A pin joins the mounting foot and the bracket of a small air cylinder, and the cylinder swings on it.
- Foot: two cheeks, 15.54 mm over their outsides, with 3.2 mm holes.
- Bracket: two flanges between the cheeks, 12 mm over their outsides, also with 3.2 mm holes.
- Retainer on one side: a bought E-clip for a 1/8 in shaft, 0.38 mm thick, which needs a groove 2.4 mm in diameter and 0.5 mm wide.
- The pin must not stand out past the cylinder, which is 19.05 mm high and centred on the foot.
- Load: 250 N across the pin at every stroke, shared by both sides.
- It is greased at assembly, must come out for service, and 1,500 are needed a year.

Across the pin the 250 N is shared by two shear planes, so a 3.14 mm shank sees 250 / (2 × 7.74) = 16 MPa. Free-cutting steel 11SMnPb30 is ample for that, and the pin is turned, grooved and parted from bar in one go, then blackened. In the 3.2 mm holes it has 0.06 mm of play for grease and swinging.

One end has a low head, 4.7 mm wide and 1.2 mm high, with a rounded rim; the other has the clip's groove. The groove starts 15.94 mm from the head. That is 0.4 mm more than the cheeks measure, so the foot is never pinched.

Beyond the groove a 0.75 mm tip holds the clip in, with a small chamfer to find the holes. Over all the pin is 18.4 mm long, which fits within the cylinder's height.

The part in FreeCAD (millimetres):

```python
"""Pivot pin. The underside of the head is z = 0."""

import FreeCAD as App
import Part
from FreeCAD import Vector

EDGE = 0.3
BRACKET_SPAN = 12  # over the flanges
FOOT_T = 1.52
FOOT_GAP = BRACKET_SPAN + 0.5
FOOT_SPAN = FOOT_GAP + 2 * FOOT_T
PIN_D, PIN_HEAD_D, PIN_HEAD_H, PIN_HEAD_R = 3.14, 4.7, 1.2, 0.9
PIN_GRIP, PIN_TIP = FOOT_SPAN + 0.4, 0.75
CLIP_GROOVE_D = 2.4
PIN_GROOVE_W = 0.5
PIN_L = PIN_GRIP + PIN_GROOVE_W + PIN_TIP

head = Part.makeCylinder(PIN_HEAD_D / 2, PIN_HEAD_H, Vector(0, 0, -PIN_HEAD_H))
pin = head.fuse(Part.makeCylinder(PIN_D / 2, PIN_L)).removeSplitter()
pin = pin.makeFillet(PIN_HEAD_R, [min(pin.Edges, key=lambda e: e.CenterOfMass.z)])
pin = pin.makeChamfer(EDGE, [max(pin.Edges, key=lambda e: e.CenterOfMass.z)])

groove_base = Vector(0, 0, PIN_GRIP)
groove = Part.makeCylinder(PIN_HEAD_D / 2, PIN_GROOVE_W, groove_base).cut(
    Part.makeCylinder(CLIP_GROOVE_D / 2, PIN_GROOVE_W, groove_base)
)
pin = pin.cut(groove)

result = pin
Part.show(result)
```
